Between the low- and high-voltage windings on each limb of a 35/11 kV transformer stands an insulating barrier, which must help the gap withstand a 200 kV lightning impulse in oil at up to 100 °C. From the limb's axis, the duct strips round the inner winding reach a radius of 227.5 mm, and the outer winding, of 248 mm inside radius, is wound over strips that stand on the barrier; the finished outer coil is then lowered over the inner one. End rings 740 mm apart close both windings, each with a round groove from 222 to 235 mm radius and 46 mm deep, and they come 4 mm closer as the coils shrink in drying. The yearly need is 300.

This barrier is both an electrical screen and the former on which the outer coil is built, so it is a stiff, seamless tube of paper wound on a mandrel. Paper takes up oil and keeps its insulation when hot.

The bore is 458 mm, which leaves 1.5 mm a side over the inner strips for lowering the coil. The wall is 5 mm, and 14 mm of the gap is left outside it for the strips and oil.

At 820 mm long, the tube runs 40 mm past the windings at each end. A discharge cannot go straight across at the coil ends; it must travel 40 mm out and 40 mm back round the tube. The grooves are 46 mm deep, so 6 mm is free at each end. After 4 mm of shrinkage the upper ring is still 2 mm clear, and its pressure stays on the windings instead of the tube.

The part in CadQuery (millimetres):

```python
"""Main barrier."""

import cadquery as cq

MAIN_BARRIER = (229, 234)
COIL_H = 740
BARRIER_OVER = 40


def hoop(radii, h):
    return cq.Workplane("XY").circle(radii[1]).circle(radii[0]).extrude(h)


def make_main_barrier():
    return hoop(MAIN_BARRIER, COIL_H + 2 * BARRIER_OVER)


result = make_main_barrier()
```
